At the back of the stacker a crossbar carries the end of the customer's feeder. Please design the upright that holds it; there is one at each end of the bar, so 24 a year.

Each upright stands on a floor tube 80 mm square, whose top is 90 mm above the floor. The crossbar is also 80 mm square, runs parallel to that tube and directly over it, and has its underside at 1340 mm. The two uprights stand 3435 mm apart, middle to middle. The feeder puts 200 kg on the bar and can shove it with 500 N from front to rear, at the bar's mid-height; the two uprights share both. Nothing else braces the bar in that direction. The shed is unheated and dusty.

The shove bends this leg most at its foot, and the weight bends it most at its head. Of the shove, each leg takes 250 N at 1290 mm above its foot, or about 320 N m. An 80 x 80 x 3 hollow section has a section modulus of about 22 cm³, so it sees 15 MPa. The 100 kg on each leg adds about 1 MPa of compression.

The bar is welded to the legs, so it bends them too as it sags. With the 200 kg at mid-span that is at most 1962 N x 3.435 m / 8, or about 840 N m, at the head: 38 MPa, and half as much at the foot. The head is the worst place, with about 40 MPa in all, against a yield strength of 235 MPa.

A smaller tube would be strong enough, but 80 mm matches the tubes above and below. The side faces line up, and the leg needs no foot plate or head plate.

It is S235 tube, sawn square to 1250 mm, the distance between the two tubes. Both ends are welded shut, so a 5.5 mm hole in one wall, 80 mm above the foot, lets the hot air out while the last seam is closed. Left open, it would let in damp air and dust, and water that condenses inside could not run out from below it. So a plastic plug, made for a 5.5 mm hole in a 3 mm wall, is pressed into it once the leg is painted. The plug is bought, one for each leg, and the program draws only its hole.

The part in FreeCAD (millimetres):

```python
"""Trestle leg. Z starts at its foot, 90 mm above the floor; Y points to the rear."""

import FreeCAD as App
import Part
from FreeCAD import Vector

PLATE = 10
FLOOR_TUBE = (80, 80, 3)  # w, h, wall
VENT = 5.5  # lets the air out of a tube that is welded shut; plugged after painting
TRESTLE_Z = 1340
FLOOR_TOP = PLATE + FLOOR_TUBE[1]


def rounded_bar(w, h, radius, length):
    """A bar along Z with rounded long edges."""
    bar = Part.makeBox(w, h, length, Vector(-w / 2, -h / 2, 0))
    long_edges = [e for e in bar.Edges if abs(e.CenterOfMass.z - length / 2) < 0.001]
    return bar.makeFillet(radius, long_edges)


def hollow(tube, length):
    """A cold-formed hollow section."""
    w, h, wall = tube
    outside = rounded_bar(w, h, 2 * wall, length)
    inside = rounded_bar(w - 2 * wall, h - 2 * wall, wall, length)
    return outside.cut(inside)


w, h, wall = FLOOR_TUBE
leg = hollow(FLOOR_TUBE, TRESTLE_Z - FLOOR_TOP)
vent = Part.makeCylinder(VENT / 2, wall + 2, Vector(0, h / 2 + 1, w), Vector(0, -1, 0))
leg = leg.cut(vent)

result = leg
Part.show(result)
```
